Battery and control trays hang low in the welded chassis of a driverless vehicle. Each tray needs a support along both long edges.

- Runs across the chassis between two girders whose inner faces are 1,680 mm apart.
- At five of six places a steel bulkhead stands behind it over the full width. Two of these bulkheads have a window on each side, from 40 to 340 mm off the chassis centre, that begins 55 mm above the chassis underside. At the sixth there is nothing, and it spans alone.
- Tray fixings: M6 from above, 590 mm each side of the chassis centre and 45 mm in front of the bulkhead face.
- A battery tray's underside may lie at most 10 mm above the chassis underside. The support may not hang below that.
- Load: 1.4 kN over the middle 1,240 mm at a battery tray; 0.2 kN at the free-spanning place.
- Dry hall. The chassis is welded and painted as one.
- 36 a year.

A shelf that must also span alone wants an L section, and the steel store has one ready: 60 × 60 × 6 angle in S355, sawn to 1,680 mm to fit between the girders. The upright leg is welded to the bulkhead. At the two bulkheads with windows its top 5 mm stand in front of them, so the top seam stops for about 260 mm at each window. The 1,160 mm that are left hold a pull of about 1.4 kN, little more than 1 N per mm. The flat leg lies level with the chassis underside, so a battery tray sits only 6 mm above it.

With 1.4 kN spread over 1,240 mm at the tip, 54 mm out, the flat leg bends at about 10 MPa. On the free span, 0.2 kN gives 200 × 1.68 / 8 = 42 Nm, about 8 MPa. The 60 mm leg is set by reach, since it puts the fixing line at 45 mm with 15 mm of edge left.

Two M6 threads go straight through the 6 mm leg, which gives six turns and needs no nut from below. Both are equally far from the ends, so one piece fits all six places.

The part in build123d (millimetres):

```python
"""Ledge. z runs across the chassis from one girder's inner face (the chassis centre is at 840), x out from the bulkhead's face, y up from the chassis underside."""

from collections import namedtuple
from functools import cache
from build123d import *

GIRDER_X = 840
BEAM_W = 100
LEDGE = 60
LEDGE_T = 6
LEDGE_HOLE = 45
TRAY_SCREW_X = 590
PITCH = {3: 0.5, 4: 0.7, 5: 0.8, 6: 1, 8: 1.25, 10: 1.5, 12: 1.75, 16: 2, 20: 2.5, 24: 3}
FRONT = (0, -1, 0)
CUT = Mode.SUBTRACT
Bore = namedtuple("Bore", "at along d depth tap blind pitch ream", defaults=(False, False, None, False))


def both(values):
    """The values and their negatives."""
    return sorted(s * v for v in values for s in (-1, 1))


def outline(points, r=0, mode=Mode.ADD):
    """Sketch: a polygon, its corners rounded."""
    face = Face(Wire.make_polygon([(x, y, 0) for x, y in points]))
    face = face if face.normal_at().Z > 0 else Face(Wire.make_polygon([(x, y, 0) for x, y in points[::-1]]))
    add(face.fillet_2d(r, face.vertices()) if r else face, mode=mode)


def mirrored(half):
    """A whole outline from its right half."""
    return half + [(-x, y) for x, y in reversed(half)]


def drill(bores):
    """Drills and taps. A blind thread is drilled three pitches deeper and ends in the drill's point."""
    tools = []
    for b in bores:
        plane = Plane(b.at, z_dir=b.along)
        tools.append(Solid.make_cylinder(b.d / 2, b.depth, plane))
        if b.blind:
            core, deep = (round(b.d - PITCH[b.d], 1) / 2, b.depth + 3 * PITCH[b.d]) if b.tap else (b.d / 2, b.depth)
            tools += [Solid.make_cylinder(core, deep, plane), Solid.make_cone(core, 0, 0.6 * core, plane.offset(deep))]
    add(tools, mode=CUT)


def bar(section, length, mitre=None):
    """A sawn length along z from 0. section: as the saw takes it. mitre: the x at which both mitres give that length."""
    w, h, wall = section.get("w"), section.get("h"), section.get("wall")
    with BuildSketch() as shape:
        if section["type"] in ("round", "tube"):
            Circle(section["d"] / 2)
            if wall:
                Circle(section["d"] / 2 - wall, mode=CUT)
        elif section["type"] == "rect":
            Rectangle(w, h)
        elif section["type"] == "box":
            RectangleRounded(w, h, section["r"])
            RectangleRounded(w - 2 * wall, h - 2 * wall, section["r"] - wall, mode=CUT)
        elif section["type"] == "angle":
            outline([(0, 0), (w, 0), (w, wall), (wall, wall), (wall, h), (0, h)])
        elif section["type"] == "channel":
            outline(mirrored([(w / 2, 0), (w / 2, h), (w / 2 - wall, h), (w / 2 - wall, wall)]))
        else:
            outline(section["outline"])
            for hollow in section.get("holes", []):
                outline(hollow, mode=CUT)
    if mitre is None:
        extrude(shape.sketch, amount=length)
        return
    extrude(shape.sketch.moved(Pos(0, 0, -BEAM_W)), amount=length + 2 * BEAM_W)
    split(bisect_by=Plane((mitre, 0, 0), z_dir=(1, 0, 1)))
    split(bisect_by=Plane((mitre, 0, length), z_dir=(1, 0, -1)))


LEDGE_SECTION = {"type": "angle", "w": LEDGE, "h": LEDGE, "wall": LEDGE_T}
LEDGE_TAPS = [Bore((LEDGE_HOLE, LEDGE_T, GIRDER_X + x), FRONT, 6, LEDGE_T, tap=True) for x in both([TRAY_SCREW_X])]


@cache
def make_ledge():
    with BuildPart() as p:
        bar(LEDGE_SECTION, 2 * GIRDER_X)
        drill(LEDGE_TAPS)
    return p.part


result = make_ledge()
```
